Between the wheel and the brush of a pool robot sits an idler gear. It must mesh with a 32-tooth gear whose axis is 39 mm away and with a 16-tooth gear 27 mm away, both module 1.5 and 20 degrees. It turns freely on a plastic post that tapers from 8.0 mm at the root to 7.83 mm at the tip. A collar at the root and a washer at the tip leave 8.6 mm between them. The 16-tooth gear is 8 mm wide and starts 0.3 mm from the collar. In normal scrubbing each mesh carries about 17 N at 36 rpm; if the brush jams it rises to 133 N. Pool water and sand are the only lubricant. 40,000 a year.

Both distances give the same answer: 2 x 39 / 1.5 less 32, or 2 x 27 / 1.5 less 16, is 20 teeth. I mould it in acetal, which slides on a plastic post in water without grease.

The face is 8 mm, as wide as the brush's gear, and leaves 0.3 mm to collar and washer. A jam puts 133 N on a tooth, about 35 MPa at its root. Acetal stands that for a short stall, but not as a working load.

The bore tapers from 8.3 to 8.13 mm, at the same angle as the post. The play is therefore about 0.3 mm all along, enough for sand to wash through, and the gear bears on its full width instead of one edge.

Rings cored from both sides leave a 3 mm web between rim and hub, so the wall stays even and the teeth cool true.

CAD program (build123d, mm):

```python
"""Support gear. z counts from the robot's middle toward the post's tip: the collar ends at 145.7, and the gear starts at 146."""

import math
from build123d import *

DRAFT = 1
LEAST_DRAFT = 0.6
MODULE = 1.5
BACKLASH = 0.14
FACE = 8
SUPPORT_Z = 20
BRUSH_TRAIN = 146
SHAFT_D = 8
CUT = Mode.SUBTRACT


def tan(degrees):
    return math.tan(math.radians(degrees))


def polar(r, degrees):
    return r * math.cos(math.radians(degrees)), r * math.sin(math.radians(degrees))


def cone(d, z0, z1, draft=DRAFT):
    """A round boss or hole along z: d across at z0, narrowing by the draft toward z1."""
    base = Plane((0, 0, z0), z_dir=(0, 0, z1 - z0))
    if not draft:
        return Solid.make_cylinder(d / 2, abs(z1 - z0), base)
    return Solid.make_cone(d / 2, d / 2 - abs(z1 - z0) * tan(draft), abs(z1 - z0), base)


def turned(corners):
    """A (radius, z) section turned about z."""
    return Solid.revolve(Face(Wire.make_polygon([(r, 0, z) for r, z in corners])), 360, Axis.Z)


def gear_outline(teeth, z, grow=0.0, inner=False):
    """Involute teeth of 20 degrees, one on +x; inner gives the room inside a ring gear. grow: stock all round, for draft."""
    pitch = MODULE * teeth / 2
    base = pitch * math.cos(math.radians(20))
    tip, root = (pitch + 1.25 * MODULE + grow, pitch - 0.9 * MODULE + grow) if inner else (pitch + MODULE + grow, pitch - 1.25 * MODULE + grow)
    involute = lambda r: math.tan(a := math.acos(min(base / r, 1))) - a
    thicker = (BACKLASH if inner else -BACKLASH) / 2 + 1.45 * grow
    half = lambda r: math.degrees(math.pi / 2 / teeth + involute(pitch) - involute(r - grow) + thicker / pitch - 0.36 * grow / pitch)
    start, edges = max(root, base + grow), []
    radii = [start, (start + tip) / 2, tip]
    for k in range(teeth):
        at = lambda r, a: Vector(*polar(r, 360 * k / teeth + a), z)
        rise, fall = [at(r, -half(r)) for r in radii], [at(r, half(r)) for r in radii[::-1]]
        tooth = [Edge.make_three_point_arc(*rise), Edge.make_line(rise[2], fall[0]), Edge.make_three_point_arc(*fall)]
        if start > root:
            tooth = [Edge.make_line(at(root, -half(start)), rise[0]), *tooth, Edge.make_line(fall[2], at(root, half(start)))]
        edges += [*tooth, Edge.make_line(at(root, half(start)), at(root, 360 / teeth - half(start)))]
    return Wire(edges)


def gear(teeth, z0):
    return Solid.extrude(Face(gear_outline(teeth, z0)), (0, 0, FACE))


def gear_pockets(teeth, z0, hub):
    """The two rings cored out of a gear, either side of its web."""
    rim = MODULE * (teeth / 2 - 1.25) - 2.2
    return [turned([(hub, z), (rim, z), (rim - 0.2, z + way * 2.5), (hub + 0.2, z + way * 2.5)]) for z, way in ((z0, 1), (z0 + FACE, -1))]


with BuildPart() as wheel:
    add(gear(SUPPORT_Z, BRUSH_TRAIN))
    add(gear_pockets(SUPPORT_Z, BRUSH_TRAIN, 6.6), mode=CUT)
    add(cone(SHAFT_D + 0.3, BRUSH_TRAIN, BRUSH_TRAIN + FACE, LEAST_DRAFT), mode=CUT)

result = wheel.part
```
